At each end of a linear guide a rubber buffer catches the carriage. This part holds the buffer, and it also carries the end of a cover strip.

Datum: the ground steel seat (z = 0) and, on it, the line through two M6 threads 30 mm apart across the guide.
- The cover strip rests on the part at z = 57.5. The M6 screws come down through strip and part into the seat.
- Buffer: 30 mm diameter, 20 mm long, with an M8 stud 20 mm long. Its axis is at z = 35, midway between the screws, and its back sits 10 mm from the datum line toward the carriage.
- The guide rail ends 20 mm from the line on that side; the seat ends 20 mm behind it.
- Worst push on the buffer: 1,350 N, the drive's peak.
- 160 a year, in a dusty workshop.

The height of 57.5 mm and the buffer's place are given; what I settle is how the block stands up to the push. At 35 mm above the seat, 1,350 N tries to tip it backward over its rear edge. I put that edge 15 mm behind the screws, so they hold 1,350 x 35 / 15 = 3.2 kN between them, 1.6 kN each, which is light work for M6. It still stays 5 mm inside the end of the seat.

The block is therefore 25 mm deep, and 60 mm wide. The M8 thread goes right through, so the 20 mm stud never bottoms. Between it and each 6.6 mm screw hole 7.7 mm of metal remains.

It is milled from 6061-T6 on both sides in the vise. Top and bottom must be parallel, as the strip lies on one and the seat under the other. The cross holes are drilled in a jig, and the block is anodised.

The part in CadQuery (millimetres):

```python
"""Y stop block. Carries a buffer that faces +y; y from its screws."""

import cadquery as cq

CLEAR = {3: 3.4, 4: 4.5, 5: 5.5, 6: 6.6, 8: 9, 10: 11, 12: 13.5}  # ISO 273 medium
DECK = 800  # deck and table above the floor
MIDDLE_STRIP_H = 28
TOP_BEAM_Z = (540, 700)
SEAT_T = 14.5
SEAT_TOP = TOP_BEAM_Z[1] + SEAT_T
STOP_W, STOP_Y, STOP_H, STOP_BOLT_X = 60, (-15, 10), {"Y": DECK - MIDDLE_STRIP_H - SEAT_TOP, "X": 50}, (-15, 15)
BUFFER_Z = 35


def long(span):
    return span[1] - span[0]


axis = "Y"

stop = (
    cq.Workplane("XY", origin=(0, STOP_Y[0], 0))
    .box(STOP_W, long(STOP_Y), STOP_H[axis], centered=(True, False, False))
    # Plain holes, or threads through a wall at their major diameter.
    .faces(">Z")
    .workplane(origin=(0, 0, 0))
    .pushPoints([(x, 0) for x in STOP_BOLT_X])
    .hole(CLEAR[6])
    .faces(">Y")
    .workplane(origin=(0, 0, BUFFER_Z))
    .hole(8)
)

result = stop
```
